A thin-walled tower on a robot holds a sliding camera mast. We need the plate that closes the tower near its top and holds the mast's upper guide. Positions are from the mast's axis.
- Mast: 60 mm square, passing through freely.
- Guide: a 10 mm plastic plate lying on top, held by M5 × 16 sunk screws at 46 to each side, 30 ahead and 40 behind.
- Tower: 2 mm steel sheet. At the plate's upper face its inside is 50.5 wide at the front, 93 ahead; the corners slope back to the sides, 73 out, at 31 ahead; the rear is open at 83 behind. The front narrows upward by 0.05 mm a side per mm.
- A removable rear cover is held to the plate by two M4 screws, 30 to each side.
- The raised mast pushes sideways with up to 650 N.
- Rain and hose water. 60 a year.

The mast's 650 N has to pass from the guide's screws into thin sheet, so the plate is welded in all along the tower's walls and stiffens them as it does so. It is laser-cut from S235, which welds to the sheet.

Thickness comes from the rear edge: M4 threads for the cover run into it, 10 deep, and 8 mm leaves 2 mm of metal on each side of them. It also gives the M5 guide screws 6 mm of engagement.

The outline follows the tower's inside at the plate's upper face, the narrower one. A square-cut edge then goes in, and the gap below, under 0.5 mm, is closed by the weld.

The opening is 66 square, 3 mm clear of the mast all round, so that only the plastic guide ever touches it. At least 10 mm of plate remains between the opening and the guide's threads.

CAD program (FreeCAD, mm):

```python
"""Tower top."""

import FreeCAD as App
import Part
from FreeCAD import Vector

PITCH = {4: 0.7}
SIDES = (-1, 1)  # right, left
TOWER_H = 563
TOWER_HALF = 73
TOWER_FRONT = -93
TOWER_BACK = 83
TOWER_FACE, TOWER_SPLAY = (51, 25), 1.3  # half width of the front at foot and top; depth of the corner facet to its width
SHELF_T, SHELVES = 8, (0, 350, 550)  # stowed, the mast's cap stands 6 over the upper guide, and its 3 mm fillet weld 3
GUIDE_SCREWS = [(s * 46, y) for s in SIDES for y in (-30, 40)]
BACK_SCREW_X = 30
MAST_W = 60


def upright_edges(shape):
    """The edges through the thickness of a shelf."""
    return [e for e in shape.Edges if abs(e.CenterOfMass.z - SHELF_T / 2) < 0.01]


def drill(shape, d, normal, spots, depth):
    """Holes from a plane, against its normal."""
    return shape.cut([Part.makeCylinder(d / 2, depth, spot, normal * -1) for spot in spots])


def tap(shape, d, normal, spots, depth):
    """Blind tapped holes; the tap drill runs three pitches further."""
    shape = drill(shape, d, normal, spots, depth)
    return drill(shape, round(d - PITCH[d], 1), normal, spots, depth + 3 * PITCH[d])


def symmetric(*half):
    """The corners of one side, and their mirror image in x."""
    return [*half, *[(-x, y) for x, y in half[::-1]]]


def tower_section(z):
    """The left half of the tower's inside at a height above the deck: front corner, side corner, rear corner."""
    face = TOWER_FACE[0] + (TOWER_FACE[1] - TOWER_FACE[0]) * z / TOWER_H
    return [(face, TOWER_FRONT), (TOWER_HALF, TOWER_FRONT + TOWER_SPLAY * (TOWER_HALF - face)), (TOWER_HALF, TOWER_BACK)]


def tower_shelf(z):
    """A plate across the tower, tapped in its rear edge for the back cover."""
    corners = [Vector(x, y, 0) for x, y in symmetric(*tower_section(z + SHELF_T))]
    shelf = Part.Face(Part.makePolygon(corners + corners[:1])).extrude(Vector(0, 0, SHELF_T))
    shelf = shelf.makeFillet(4, [e for e in upright_edges(shelf) if e.CenterOfMass.y < TOWER_BACK - 1])

    width = MAST_W + 6
    window = Part.makeBox(width, width, SHELF_T, Vector(-width / 2, -width / 2, 0))
    shelf = shelf.cut(window.makeFillet(4, upright_edges(window)))

    shelf = drill(shelf, 5, Vector(0, 0, 1), [Vector(x, y, SHELF_T) for x, y in GUIDE_SCREWS], SHELF_T)
    return tap(shelf, 4, Vector(0, 1, 0), [Vector(s * BACK_SCREW_X, TOWER_BACK, SHELF_T / 2) for s in SIDES], 10)


result = tower_shelf(SHELVES[2])
Part.show(result)
```
